A belt drive on a deck needs covering, so that leads and fingers stay out. The datum is the deck's top, midway between two lead screws; x right, y rear.

- Screws at (±100, 0): pulleys 30 mm across up to 13 mm high, hubs 18 mm across up to 20. The right screw ends at 32. A hand knob sits on the left hub.
- Bearing flanges round both screws: 44 mm across, 3 high.
- Motor at (-72, 85): hub 16 mm across, up to 20 high.
- Idler at (-58, 27): 26 mm across, 14.2 high with its screw.
- A proximity switch at (8, 0), between the belt's runs, has a 13 mm hexagon nut and a lead going up.
- M3 threads in the deck: (-70, -25), (70, -25), (84, 25), (-109, 78).
- 3 mm leads cross over the top.
- No load but a hand's touch; 100 a year.

The outline follows three shafts and an idler, with different heights at each. At 100 a year a mould isn't justified, so it is printed in PA12 powder with 2 mm walls.

Most of it is only 17.5 mm high, just enough to clear the idler's screw, so leads lie flat across it. Where hubs stand higher, it rises in 25 mm domes: 35 mm over the right screw and 24 over the motor. The left hub passes through a 21 mm hole to its knob.

The walls reach the deck except at the bearing flanges, so no lead can creep underneath. The ends are 38 mm wide, narrower than the bearing flanges, so they are relieved underneath, 0.4 mm clear, to sit over them.

The switch gets its own 17 mm well, open at the top. Its lead leaves there without meeting the belt on either side. Four lugs, 3 mm thick, take the M3 screws outside the walls.

The part in CadQuery (millimetres):

```python
"""Belt guard. Stands on the deck over belt, pulleys and idler, with a dome over the right screw's and the motor's hub; the left hub passes through it to the knob. The home switch has a well of its own, and all leads pass over the top. The deck's top is z = 0; the screws stand at y = 10, so every y here is 10 more than in the brief."""

import cadquery as cq

CLEAR = {3: 3.4, 4: 4.5, 5: 5.5, 6: 6.6, 8: 9}
AXIS_Y, SCREW_X = 10, 100  # the screws' y, and their distance to each side of the middle
HOUSING_FLANGE = 44
HOUSING_T = 3
MOTOR_X = -72
MOTOR_Y = 95
GUARD_H, GUARD_WALL, GUARD_R, GUARD_PLAY, GUARD_WELL, GUARD_EYE = 17.5, 2, 19, 0.4, 17, 21  # the guard reaches down to the deck, except over the bearing flanges
GUARD_DOME_D, MOTOR_DOME_H, SCREW_DOME_H = 25, 24, 35
GUARD_BRANCH = [(-40, AXIS_Y + GUARD_R, 3), (-50, 119, 6), (-95, 119, 6), (-SCREW_X - GUARD_R, 22, 20)]  # round the idler and the motor
GUARD_SCREWS = [(-70, -15), (70, -15), (84, 35), (-109, 88)]
HOME_AT = (8, AXIS_Y)
HOOD_LUG = 12
HOOD_LUG_T = 3


def rounded_polygon(corners):
    """Through corners (x, y, radius)."""
    points = [cq.Vector(x, y, 0) for x, y, _ in corners]
    outline = cq.Face.makeFromWires(cq.Wire.makePolygon(points, close=True))
    for point, (_, _, radius) in zip(points, corners):
        corner = min(outline.Vertices(), key=lambda v: (v.Center() - point).Length)
        outline = outline.fillet2D(radius, [corner])
    return outline.outerWire()


SCREW_AXES = [(s * SCREW_X, 0) for s in (-1, 1)]


def guard_plan(inset=0):
    end, front, back = SCREW_X + GUARD_R, AXIS_Y - GUARD_R, AXIS_Y + GUARD_R
    outline = rounded_polygon([(-end, front, GUARD_R - 1), (end, front, GUARD_R - 1), (end, back, GUARD_R - 1), *GUARD_BRANCH])
    plan = cq.Workplane("XY").add(outline).toPending()
    return plan.offset2D(-inset) if inset else plan


def shifted(points, x, y):
    return [(x + u, y + v) for u, v in points]


def cylinders(points, radius, height):
    """Standing on the deck."""
    return cq.Workplane("XY").pushPoints(points).circle(radius).extrude(height)


screws = shifted(SCREW_AXES, 0, AXIS_Y)
domes = [(screws[1], SCREW_DOME_H), ((MOTOR_X, MOTOR_Y), MOTOR_DOME_H)]

guard = guard_plan().extrude(GUARD_H).faces(">Z").edges().chamfer(1)

lug = (
    cq.Sketch()
    .rect(HOOD_LUG + 4, HOOD_LUG + 2)
    .vertices()
    .fillet(1)
    .reset()
    .circle(CLEAR[3] / 2, mode="s")
)
guard = guard.union(cq.Workplane("XY").pushPoints(GUARD_SCREWS).placeSketch(lug).extrude(HOOD_LUG_T))

for point, height in domes:
    guard = guard.union(cylinders([point], GUARD_DOME_D / 2, height))
guard = guard.cut(cylinders([screws[0]], GUARD_EYE / 2, GUARD_H))

guard = guard.cut(guard_plan(GUARD_WALL).extrude(GUARD_H - GUARD_WALL))
for point, height in domes:
    guard = guard.cut(cylinders([point], GUARD_DOME_D / 2 - GUARD_WALL, height - GUARD_WALL))

# its ends sit over the bearing housings
guard = guard.cut(cylinders(screws, HOUSING_FLANGE / 2 + GUARD_PLAY, HOUSING_T + GUARD_PLAY))

guard = guard.union(cylinders([HOME_AT], GUARD_WELL / 2 + GUARD_WALL, GUARD_H))
guard = guard.cut(cylinders([HOME_AT], GUARD_WELL / 2, GUARD_H))

result = guard
```
